Three motor leads leave a robot joint's motor through a slot in its aluminium case, and must be guarded there.

- The slot is 10 mm wide and 19.5 mm long, through a wall 8.5 mm thick. One end is open, so that the leads can lie in it while the motor goes into its housing.
- The leads come out 5 mm from the closed end. They are AWG16 with silicone insulation, about 3 mm thick each, and carry 12 A, or 19 A for a second.
- Inside the case, a spoked steel ring spins at 3,000 rpm, 5.5 mm from the wall's inner face. No lead may sag into it.
- The guard is fitted after the motor is in place, from the open end, and stays there for good. The leads get their plug only afterwards, so their ends are still bare.
- Quantity: 3,000 a year.

The guard has to insulate, withstand a warm motor and grip a milled slot. Silicone does all three, and a block this simple is compression moulded.

It fills the whole slot: 19.5 mm long and as thick as the 8.5 mm wall. That leaves no gap through which a lead could reach the spinning ring. At 10.4 mm wide it is squeezed by 0.2 mm on each side, which holds it while its glue sets.

One 6.5 mm hole, 5 mm from the inner end, takes all three leads. Three 3 mm wires side by side need a circle of 2.15 × 3 = 6.5 mm, so they fit snugly and cannot chafe on metal. The corners are rounded by 0.5 mm.

The model, in CadQuery:

```python
"""Large lead grommet. It fills the slot, and keeps the leads off the metal and away from the brake ring.

The origin is the hole's centre at the wall's inner face; x points to the slot's closed end, and z outward through the wall."""

import cadquery as cq

# motor
case_d = 93
stator_d = 76
stator_z = -2
stack = 20
coil = 5
lead_slot = 10
lead_hole = 6.5
plate_z = 35


def lead_z():
    """Where the motor's leads leave the rear end of its winding."""
    return stator_z + stack + coil / 2


length = plate_z - lead_z() + lead_slot / 2
width = lead_slot + 0.4
thickness = (case_d - stator_d) / 2

grommet = (
    cq.Workplane("XY")
    .center((lead_slot - length) / 2, 0)
    .rect(length, width)
    .extrude(thickness)
    .edges("|Z")
    .fillet(0.5)
    .faces(">Z")
    .workplane(origin=(0, 0, 0))
    .hole(lead_hole)
)

result = grommet
```
